- Holds a fuse cover shut while the switch is on, against a hand pulling at it.
- Datum: a fixed Ø4.8 pivot pin in a 3 mm gap between two housings. Distances run forward from the pin, sideways from it, and from the gap's mid-plane.
- Driver: a round rim, Ø32 and 2.6 thick, with its centre 22 mm behind the pin. The centre moves from 0.92 mm on the hasp's side of the pin to 0.92 mm on the other as the switch closes.
- The cover's hasp has a throat from 34.5 to 39.4 mm sideways. The bar to be held has its front face on a 63.7 mm radius about the pin, and lies 3.3 to 5.2 mm from the mid-plane, on the fuse's side.
- The gap ends 5 mm forward of the pin. Beyond that there is room from the mid-plane to 2.5 mm on the fuse's side, and more only from 29 mm sideways. Apart from its hasp, the shut cover comes back to 61 mm forward of the pin.
- 120,000 a year.

The lock is a flat lever in PA6-GF30 V0, moulded lying down with its bolt in the core.

A fork 32.3 mm wide straddles the Ø32 rim. The rim's 1.84 mm of travel, about 22 mm from the pin, swings the lock 4.8°. At the bolt, 64 mm out, that becomes about 5 mm, enough to enter the hasp from clear beside it.

The fork is 2.7 mm thick, to slide in the 3 mm gap. The arm starts 1.25 mm thick and grows to 2 mm once it is clear of the housing. The bolt stands 3 mm out from the arm and overlaps the hasp's bar by 1.8 mm.

The bolt's holding face is a chord of a 64 mm arc about the pivot. A pull on the cover therefore points at the pin and cannot turn the lock open. The pivot hole is 5 mm, an easy fit on the pin.

The part in build123d (millimetres):

```python
"""Cover lock. A fork on the driver's eccentric rim; at ON its bolt stands in the cover's hasp.

Drawn at OFF. The origin is the pivot pin's axis on the gap's mid-plane: x away from the fuse, y forward, z sideways to the hasp.
DEPTH, AXIS_Y, LOCK_Y and LOCK_TIP count from the product's mounting face, 55 mm behind the pin.
"""

from math import atan2, cos, degrees, radians, sin, sqrt
from build123d import *

GAP = 3
DEPTH = 60
DRAFT = 0.6
AXIS_Y = 32
ROTOR_TURN = 90
CAM_D, THROW, LOCK_Y, LOCK_R, LOCK_TIP, LOCK_Z = 32, 1.3, 55, 64, 115.5, (29.5, 34)  # the cover lock's bolt stands beyond the end of a size 00 fuse
ADD = Mode.ADD
CUT = Mode.SUBTRACT


def polar(r, angle):
    return r * cos(radians(angle)), r * sin(radians(angle))


def at_x(x):
    return Plane.YZ.offset(x)


def outline(points, mode=ADD):
    """Sketches a polygon; a third number rounds that corner."""
    face = Face(Wire.make_polygon([p[:2] for p in points]))
    for x, y, *radius in points:
        if radius:
            face = face.fillet_2d(radius[0], [face.vertices().sort_by_distance((x, y, 0))[0]])
    add(face, mode=mode)


def field(x0, x1, y0, y1, *radius, mode=ADD):
    """Sketches a rectangle between limits."""
    outline([(x, y, *radius) for x, y in ((x0, y0), (x1, y0), (x1, y1), (x0, y1))], mode)


def pull(part, depth, mode=ADD, angle=DRAFT):
    """Extrudes the last sketch, narrowing by the mould's draft."""
    plane = part.pending_face_planes[0]
    neutral = plane if depth > 0 else plane.reverse()
    for prism in extrude(amount=depth, mode=Mode.PRIVATE, clean=False).solids():
        sides = [f for f in prism.faces() if abs(f.normal_at().dot(plane.z_dir)) < 0.5]
        add(prism.draft(sides, neutral, angle), mode=mode)


LOCK_TILT = degrees(atan2(polar(THROW, ROTOR_TURN / 2)[1], LOCK_Y - AXIS_Y - polar(THROW, ROTOR_TURN / 2)[0]))


def lock_reach(z, r=LOCK_R):
    """Bolt and hasp meet on an arc about the lock's pivot, so that a pull on the cover cannot turn the lock."""
    return sqrt(r * r - z * z)


fork, x, end, (low, high) = CAM_D / 2 + 0.15, 0.1 - GAP / 2, LOCK_TIP - LOCK_Y, LOCK_Z
arm = [(0, 5.5), (end - 8.5, high, 3), (end, high), (end, low - 3, 1.5), (0, -5.5)]
with BuildPart() as part:
    with BuildSketch(at_x(x)), Locations(Rot(Z=-LOCK_TILT)):
        outline([(-27, fork), (-27, fork + 3.5, 1), (-7.5, fork + 3.5, 4), (3.6, 7, 1), (3.6, -7, 1), (-7.5, -fork - 3.5, 4), (-27, -fork - 3.5, 1), (-27, -fork),
                 (-5.4, -fork, 12), (-5.4, fork, 12)])
    extrude(amount=GAP - 0.3)
    with BuildSketch(at_x(x)):
        outline(arm)
    extrude(amount=GAP / 2 - 0.25)
    with BuildSketch(at_x(x)):  # thicker where it stands clear of the housing
        outline(arm)
        field(-1, DEPTH - LOCK_Y + 1, -12, 12, mode=CUT)
    extrude(amount=-0.75)
    with BuildSketch(at_x(x - 0.75)):
        outline([(lock_reach(low), low, 0.5), (end, low), (end, high), (lock_reach(high), high, 0.5)])
    pull(part, -3)
    with Locations(Plane.YZ):
        Cylinder(2.5, 2 * GAP, mode=CUT)

result = part.part
```
